A cap forms the fingertip of a robotic little finger and hides the ends of its two cords. It is glued to a flat round face 12.5 mm across, taken as z = 0. Two 2 mm holes open there, 3 mm to either side of the centre, toward palm and back, and the cords are knotted on top of them. The cap touches whatever the hand holds, and may take 6 N sideways 8 mm above the face. To renew a cord, the owner cuts the cap off and glues on a new one. Ten a year are needed, plus spares.

Since the cap is thrown away with each new cord, it should be simple and cheap: one PLA print, standing on its rim, in fine layers for the dome.

It is 12.5 mm across, flush with the segment, and 16 long. The pocket is 8.5 mm wide, just past the holes' outer edges at 8 mm, so the knots have room and a rim 2 mm wide remains for glue. After 3 mm the pocket narrows to a point as a cone, steep enough to print without support.

The side load makes 6 x 8 = 48 N mm at the rim. On a ring of 12.5 by 8.5 mm that is 0.3 MPa, little for the glue. A sloping flat on the back suggests a nail.

The model, in FreeCAD:

```python
"""Little tip."""

import FreeCAD as App
import Part
from FreeCAD import Vector


def prism(corners, start, end):
    """A polygon on the YZ plane, extruded from start to end along the plane's normal."""
    points = [Vector(start, y, z) for y, z in corners]
    outline = Part.Face(Part.makePolygon(points + points[:1]))
    return outline.extrude(Vector(end - start, 0, 0))


def turned(profile):
    """A polygon of (radius, z), revolved about z."""
    points = [Vector(x, 0, z) for x, z in profile]
    outline = Part.Face(Part.makePolygon(points + points[:1]))
    return outline.revolve(Vector(0, 0, 0), Vector(0, 0, 1), 360)


length = 16  # length of the tip cap
r = 12.5 / 2

curve = Part.BezierCurve()
curve.setPoles([
    Vector(r, 0, 0),
    Vector(r, 0, 0.6 * length),
    Vector(0.8 * r, 0, length),
    Vector(0, 0, length),
])
outline = Part.Wire([
    curve.toShape(),
    Part.makeLine(Vector(0, 0, length), Vector(0, 0, 0)),
    Part.makeLine(Vector(0, 0, 0), Vector(r, 0, 0)),
])
cap = Part.Face(outline).revolve(Vector(0, 0, 0), Vector(0, 0, 1), 360)
cap = cap.cut(prism([(r + 1, 0.15 * length), (0.88 * r, 0.3 * length), (0.42 * r, length), (r + 1, length)], -r, r))
cap = cap.cut(turned([(0, 0), (r - 2, 0), (r - 2, 3), (0, r + 3)]))

result = cap
Part.show(result)
```
